A steering motor sits above a square post, on a stack of three plastic blocks, each 60 mm wide and 54 mm deep. Two of these parts, one in front and one behind, join the stack. Heights count from the foot of the lowest block. That block reaches up to 64 mm and grips the post, drawn shut by M5 bolts at 15 and 55 mm that run through both parts. An encoder shelf takes 2.9 mm tapping screws at 102 mm. The motor's block ends at 170 mm and takes the same screws at 121, 137 and 153 mm. All fixings lie 24.5 mm either side of the middle.

The motor twists the stack with up to 40 N m about the vertical. Forty a year are needed, for outdoor use.

The pair must pass the motor's torque down to the clamped block and spread the bolts' pull over soft plastic. With their middles 57 mm apart, each carries 40 / 0.057 = 702 N edgewise.

Flat aluminium, 60 x 170 x 3 mm, does both. The screw groups are 102 mm apart and hold the ends straight, so the bending is at most 702 N x 51 mm = 36 N m. Across the two bolt holes that gives about 31 MPa, far below the yield of 6061-T6.

The outline follows the blocks, with 2 mm corners. Four holes of 5.5 mm take the clamp bolts and eight of 3.4 mm the tapping screws. The pattern is symmetrical about the middle, so one piece serves front and back. A laser cuts outline and holes together, which keeps the blocks in line, and tumbling takes off the burrs.

The model, in FreeCAD:

```python
"""Head plate. y is up from its lower edge."""

import FreeCAD as App
import Part
from FreeCAD import Vector

SIDES = (-1, 1)
CLEAR = {2: 2.4, 2.5: 2.8, 3: 3.4, 4: 4.5, 5: 5.5, 6: 6.6, 8: 9, 10: 11}  # clearance holes
HEAD_W = 60
HEAD_T = 3
HEAD_FOOT = 742
HEAD_TOP = 912
HEAD_SCREW_X = 24.5
SLEEVE_BOLT_Z = (757, 797)
BLOCK_SCREW_Z = (863, 879, 895)
SHELF_Z, SHELF_T = 840, 8


def holes(d, points, depth):
    return [Part.makeCylinder(d / 2, depth, Vector(*p)) for p in points]


def slab(w, d, radius, z0, z1, at=(0, 0)):
    box = Part.makeBox(w, d, z1 - z0, Vector(at[0] - w / 2, at[1] - d / 2, z0))
    upright = [e for e in box.Edges if e.BoundBox.ZLength > (z1 - z0) / 2]
    return box.makeFillet(radius, upright)


height = HEAD_TOP - HEAD_FOOT
plate = slab(HEAD_W, height, 2, 0, HEAD_T, (0, height / 2))
plate = plate.cut(holes(CLEAR[5], [(s * HEAD_SCREW_X, z - HEAD_FOOT, 0) for s in SIDES for z in SLEEVE_BOLT_Z], HEAD_T))
plate = plate.cut(holes(CLEAR[3], [(s * HEAD_SCREW_X, z - HEAD_FOOT, 0) for s in SIDES for z in (SHELF_Z + SHELF_T / 2, *BLOCK_SCREW_Z)], HEAD_T))

result = plate
Part.show(result)
```
